- Carries the tool axis's drive sideways through the bending joint of a robot's wrist.
- Levels count along the shaft from the tool's axis, which it meets at a right angle.
- Output: a crown wheel of 47 teeth, module 2, for a straight pinion; teeth 45 to 54 mm from the tool's axis, tops 14 mm below the shaft's. Ratio 47:15.
- The pinion's pocket is 38 mm wide and begins at 42.5.
- Taper roller bearings, 20 × 42 × 15, at 70.5 to 85.5 and 92 to 107, back to back. A spacer and a shim fill the gap between their inner rings and set the preload; a 0.5 mm shim parts the second bearing from the ring gear.
- Input: a ring gear with a 20 mm bore at 107.5 to 130, key 6 × 6 × 20.
- A lid closes the space at 140.
- Torque 21 N m continuous, 52 N m peak, up to 380 rpm, reversing, in grease.
- 3,000 a year.

Pinion and shaft are one piece, since a 38 mm pocket leaves no room for a separate hub. It is 16MnCr5, turned from bar, hobbed and case-hardened but for the thread.

Fifteen teeth of module 2, with a profile shift of 0.3, are 35.2 mm over the tips. They run from 43 to 55 mm and so cover the crown wheel's teeth.

A 25 mm collar follows, thinner than the 26.2 mm roots, so the hob can run out over it. Its end at 70.5 mm is the first bearing's shoulder. Taken to the middle of that bearing, 28.5 mm from the middle of the teeth, the overhung tooth force bends the 20 mm journal with 3,720 N × 28.5 mm / 785 mm³ = 135 MPa at peak. This bend reverses with every half turn, and a sharp corner at the shoulder would raise the stress there threefold or more. A 0.5 mm fillet holds the rise to about 2.2 times and clears the bearing's own 0.6 mm corner.

The journal runs on at 20 mm under both bearings and the ring gear, so one grinding pass serves all three. An M17 × 1 nut clamps them together. The shaft ends at 138 mm, 2 mm short of the lid.

CAD program (CadQuery, mm):

```python
"""Cross shaft."""

import math
import cadquery as cq


def polar(radius, angle):
    return radius * math.cos(math.radians(angle)), radius * math.sin(math.radians(angle))


def spaced(first, last, count):
    return [first + (last - first) * k / (count - 1) for k in range(count)]


LEAD_IN = 0.5
BACKLASH = 0.1
CROSS_PINION = (2, 15, 43, 55, 0.3)  # module, teeth, start, end, shift
CROSS_RELIEF = (15.4, 129.5, 131)
CROSS_BEARING_BORE, CROSS_BEARING_START = 20, 70.5
CROSS_KEY, CROSS_NUT_BORE = (6, 6, 20, 3.5), 17  # key: width, height, length, sunk
CROSS_SHAFT = [43, (35.2, 55), (25, CROSS_BEARING_START), (CROSS_BEARING_BORE, 129.5), (CROSS_NUT_BORE, 138)]
CROSS_KEY_AT = 118.5
SHOULDER_R = 0.5  # the fillet at the first bearing's shoulder; it clears the bearing's corner of 0.6


def half_section(steps, lead=LEAD_IN):
    """Points (radius, level) along turned steps, with a lead-in on every corner that stands out."""
    start = steps[0]
    points = [(0, start), (steps[1][0] / 2 - lead, start)]
    start += lead
    for diameter, end in steps[1:]:
        r = diameter / 2
        points += [(r, start), (r, end - lead), (r - lead, end)]
        start = end
    return points + [(0, start)]


def relief(diameter, start, end):
    return cq.Workplane("XY", origin=(0, 0, start)).circle(diameter / 2 + 2).circle(diameter / 2).extrude(end - start)


def key_shape(key, shaft, middle):
    """A parallel key where it lies in a shaft along z, on the +x side."""
    width, height, length, sunk = key
    return (
        cq.Workplane("YZ", origin=(shaft / 2 - sunk, 0, middle))
        .rect(width, length)
        .extrude(height)
        .edges("|X")
        .fillet(width / 2 - 0.01)
    )


def half_tooth(module, teeth, shift, radius):
    """Half the angle that a tooth fills at a radius, in radians."""
    pitch_radius = module * teeth / 2
    across = math.radians(20)
    slope = math.tan(across)
    here = math.acos(min(pitch_radius * math.cos(across) / radius, 1))
    return (math.pi / 2 + 2 * shift * slope) / teeth - BACKLASH / 4 / pitch_radius + slope - across - math.tan(here) + here


def spur_teeth(gear):
    """The waste between a gear's teeth, with a tooth on +x; the flanks are carried on past the tips."""
    module, teeth, start, end, shift = gear
    tip_radius = module * teeth / 2 + module * (1 + shift)
    tip, step = tip_radius + 0.15 * module, 360 / teeth
    root = tip_radius - 2.25 * module
    flank = [(r, math.degrees(half_tooth(module, teeth, shift, r))) for r in spaced(root, tip, 7)]
    waste = (
        cq.Workplane("XY", origin=(0, 0, start))
        .circle(tip_radius + 2)
        .moveTo(*polar(root, -flank[0][1]))
    )
    for at in (k * step for k in range(teeth)):
        rising, falling = [polar(r, at - a) for r, a in flank], [polar(r, at + a) for r, a in flank[::-1]]
        waste = (
            waste.spline(rising[1:], includeCurrent=True)
            .threePointArc(polar(tip, at), falling[0])
            .spline(falling[1:], includeCurrent=True)
            .threePointArc(polar(root, at + step / 2), polar(root, at + step - flank[0][1]))
        )
    return waste.close().extrude(end - start)


shoulder = cq.selectors.BoxSelector(
    (-CROSS_BEARING_BORE / 2 - 0.1, -CROSS_BEARING_BORE / 2 - 0.1, CROSS_BEARING_START - 0.1),
    (CROSS_BEARING_BORE / 2 + 0.1, CROSS_BEARING_BORE / 2 + 0.1, CROSS_BEARING_START + 0.1),
    boundingbox=True,
)

shaft = (
    cq.Workplane("XZ")
    .polyline(half_section(CROSS_SHAFT))
    .close()
    .revolve(360, (0, 0), (0, 1))
    .edges(shoulder)
    .fillet(SHOULDER_R)
    .cut(relief(*CROSS_RELIEF))
    .cut(spur_teeth(CROSS_PINION))
    .cut(key_shape(CROSS_KEY, CROSS_BEARING_BORE, CROSS_KEY_AT))
)

result = shaft
```
